- Needed: 600 a year, two per cabinet, one along each upright edge of a door opening.
- Job: carry the door's seal, and give the lock something to pull against.
- Datum: the outer face of the cabinet's front, a 1.2 mm steel sheet, and the opening's edge, 552 mm long.
- The closed door's rim runs 2 mm inside that edge and ends 18 mm behind the outer face.
- Seal: sponge strip 12 mm wide and 6 mm thick, to be squeezed by 2 mm. It starts 1 mm inside the opening's edge.
- At both ends the seal's seat meets like seats along the top and bottom, in one plane.
- Lock: a tongue 16 mm wide swings in behind the seat, 23.25 mm behind the outer face. Its tip stops 3.5 mm short of the opening's edge.
- Room: 30 mm behind the outer face, and 43 mm sideways from the opening.
- Dry hall, painted with the cabinet.

The seat's depth follows from the door: 18 mm of rim plus a seal squeezed to 4 mm puts it 22 mm behind the outer face. The tongue passes at 23.25 mm, so 1.2 mm sheet fits between with 0.05 mm to spare, and the tongue draws the door onto its seal.

A Z section folded from DC01 does it all in one piece. Its foot lies on the back of the front sheet, with about 12 mm of flat for spot welds. The web stands 0.5 mm outside the opening's edge, clear of the door. The ledge reaches 14 mm into the opening, and its 13.3 mm of flat holds the 12 mm strip.

Both ends of the ledge are mitred at 45 degrees, so that it meets its neighbours without overlapping and the seal runs on in one plane. The strip is 550 mm long, 1 mm short of the opening at each end.

CAD program (CadQuery, mm):

```python
"""Door stop."""

import cadquery as cq

SKIN, BEND_R = 1.2, 1.2  # sheet of the skin and its inner bend radius
DOOR_H = 548
DOOR_GAP = 2
OPENING_H = DOOR_H + 2 * DOOR_GAP
DOOR_D = 18
SEAL_T = 6
SEAL_SQUEEZE = 2
REBATE_FOOT, REBATE_WEB, REBATE_LEDGE = 15, 0.5, 14
Y_LEDGE = DOOR_D + SEAL_T - SEAL_SQUEEZE

opening = OPENING_H

half, root = opening / 2 - 1, REBATE_WEB - BEND_R
section = [
    (-REBATE_LEDGE, Y_LEDGE),
    (REBATE_WEB, Y_LEDGE),
    (REBATE_WEB, SKIN),
    (REBATE_FOOT, SKIN),
    (REBATE_FOOT, 2 * SKIN),
    (REBATE_WEB + SKIN, 2 * SKIN),
    (REBATE_WEB + SKIN, Y_LEDGE + SKIN),
    (-REBATE_LEDGE, Y_LEDGE + SKIN),
]
strip = cq.Workplane("XY").polyline(section).close().extrude(half, both=True)

# bends: inner and outer radius at the ledge, then at the foot
for corner, radius in [
    (section[1], BEND_R),
    (section[6], BEND_R + SKIN),
    (section[5], BEND_R),
    (section[2], BEND_R + SKIN),
]:
    strip = strip.edges(cq.selectors.NearestToPointSelector((*corner, 0))).fillet(radius)

# mitred ends of the ledge
mitre = (
    cq.Workplane("XZ")
    .polyline([(root, half), (-REBATE_LEDGE, half), (-REBATE_LEDGE, half - REBATE_LEDGE - root)])
    .close()
    .extrude(2 * Y_LEDGE, both=True)
)
strip = strip.cut(mitre).cut(mitre.mirror("XY"))

result = strip
```
